Under a drone's belly, crews change between a camera gimbal and other equipment of up to 1 kg, many times a week and by hand. This piece stays on the belly and receives them from the front. From the belly's underside (z 0, y rearward), four 5 mm bosses reach down to z -6 at (0, -22), (0, -11) and (±5.5, 10), with pilot holes for 2.2 mm screws 6.5 mm long. Each payload's head has a channel 26.9 mm wide and 2.3 mm high, from z -17.15 to -14.85, closed above by lips 22.6 mm apart that end at y -6. Ahead of the lips, back to y -26.5, two pads stand 22 mm apart from z -14.85 up to -5.5. An M3 thumb screw crosses the head through them at y -30.5, z -9.5, and draws them together. At full thrust the payload pulls down with 13 N. Grit gets in, nobody oils it, and 3,000 are needed a year.

Heads slide on and off dry and gritty, so the clip is moulded in acetal, which runs on nylon or metal without grease.

It is a hollow block, 22 mm wide and 17 mm deep with 2 mm walls, open toward the belly. A rail stands out 2.2 mm on each side of its foot. The rails are 2 mm high in the 2.3 mm channel, and 26.4 mm over both, which leaves 0.25 mm a side. Their front ends are narrowed and bevelled, so a head finds its way on by feel. They stop at y -5, just behind the lips.

A 3.6 mm hole lets the thumb screw pass, which stops the head from sliding off forward. Tightened, it also draws the head's pads onto the block's 22 mm wide foot, so the head doesn't rattle. The four fixing screws sit in wells reached from below. With 1.6 mm under their heads, 4.9 mm of thread enters each boss.

The rear of the block is a fluted drum, 29 mm across, whose wall is 2.8 mm thick at most. It has no collar at its foot. One that stood out 1.2 mm would carry nothing and make the wall there 3.9 mm thick, against 2 mm in the block's sides, and acetal that thick sinks and forms voids as it cools.

The part in build123d (millimetres):

```python
"""Payload clip. Hangs from z = 0, the belly's underside."""

import math
from build123d import *

DRAFT = 1
CLEAR = 2.5
HEAD_ROOM = 4.8
SHELL = 2
SCREW_SEAT, WELL_D = 1.6, 7.2  # floor under a sunken head, and the boss round it
CLIP_SCREWS, CLIP_BOSS, CLIP_DEEP, CLIP_HALF, CLIP_FRONT, DRUM_Y, DRUM_D = [(0, -22), (0, -11), (-5.5, 10), (5.5, 10)], 6, 17, 11, -34.8, 10, 29
CROSS_SCREW = (-30.5, -9.5)
CROSS_HOLE = 3.6
BASE = (Align.CENTER, Align.CENTER, Align.MIN)


def tan(angle):
    return math.tan(math.radians(angle))


def outline(points, radius=0, mirrored=False):
    """A closed polygon; mirrored: the points are its right half."""
    points = list(points) + [(-x, y) for x, y in reversed(points) if mirrored and x]
    if sum(a[0] * b[1] - a[1] * b[0] for a, b in zip(points, points[1:] + points[:1])) < 0:
        points.reverse()
    with BuildSketch() as sketch:
        Polygon(*points, align=None)
        if radius:
            fillet(sketch.vertices(), radius)
    return sketch.sketch


def drafted(sketch, start, end, draft=DRAFT, mode=Mode.ADD, plane=Plane.XY):
    """The sketch at height start, narrowing by the draft toward end; a negative draft widens it."""
    way = plane.z_dir * math.copysign(1, end - start)
    extrude((plane.offset(start) * sketch).faces(), abs(end - start), dir=way, taper=draft, mode=mode)


def posts(places, d, start, end, draft=DRAFT, mode=Mode.ADD, plane=Plane.XY):
    """Round bosses or holes, d across at start."""
    radii = (d / 2, d / 2 - abs(end - start) * tan(draft))[:: 1 if end > start else -1]
    with Locations(*[plane.location * Pos(x, y, min(start, end)) for x, y in places]):
        if draft:
            Cone(*radii, abs(end - start), align=BASE, mode=mode)
        else:
            Cylinder(d / 2, abs(end - start), align=BASE, mode=mode)


ALONG_X = Plane.YZ  # sketches in (y, z), heights in x


def screw_wells(places, seat, mouth, draft=DRAFT, mode=Mode.SUBTRACT, clear=CLEAR):
    """Counterbores from the head's seat out to mouth, with their clearance holes."""
    way = math.copysign(1, mouth - seat)
    posts(places, HEAD_ROOM, seat, mouth, -draft, mode)
    posts(places, clear, seat + way, seat - 4 * way, 0, mode)


RAIL, RAIL_END = 2.2, -5  # the clip's rails: their width, and where they end


def side_prism(side, half, mode=Mode.ADD):
    """A side view in (y, z), drawn out to half each way."""
    extrude((ALONG_X * outline(side)).faces(), half, both=True, mode=mode)


def drum_plan(radius, fluted=True):
    with BuildSketch() as plan:
        with Locations((0, DRUM_Y)):
            Circle(radius)
            if fluted:
                with PolarLocations(radius + 1.6, 9, -30, 270):
                    Circle(2.4, mode=Mode.SUBTRACT)
    return plan.sketch


def clip_plan(wall=0.0):
    with BuildSketch() as plan:
        add([outline([(CLIP_HALF - wall, CLIP_FRONT + wall), (CLIP_HALF - wall, DRUM_Y)], 1, True), drum_plan(DRUM_D / 2 - 1.3 * wall, not wall)])
    return plan.sketch


with BuildPart() as room:
    drafted(clip_plan(SHELL), 1, SHELL - CLIP_DEEP, 0.6)
    posts(CLIP_SCREWS, WELL_D + 0.3, -CLIP_BOSS, -CLIP_DEEP, -0.6, Mode.SUBTRACT)
with BuildPart() as rails:
    top = SHELL - CLIP_DEEP
    drafted(outline([(CLIP_HALF + RAIL - 1, CLIP_FRONT + 0.5), (CLIP_HALF + RAIL, CLIP_FRONT + 2.5), (CLIP_HALF + RAIL, RAIL_END)], mirrored=True), -CLIP_DEEP, top)
    side_prism([(CLIP_FRONT, top - 1.2), (CLIP_FRONT + 3.5, top), (CLIP_FRONT, top)], 20, Mode.SUBTRACT)  # lead-in
with BuildPart() as clip:
    drafted(clip_plan(), -CLIP_DEEP, 0, 0.6)
    add(rails.part)
    add(room.part, mode=Mode.SUBTRACT)
    screw_wells(CLIP_SCREWS, -CLIP_BOSS - SCREW_SEAT, -CLIP_DEEP - 1)
    posts([CROSS_SCREW], CROSS_HOLE, -20, 20, 0, Mode.SUBTRACT, ALONG_X)

result = clip.part
```
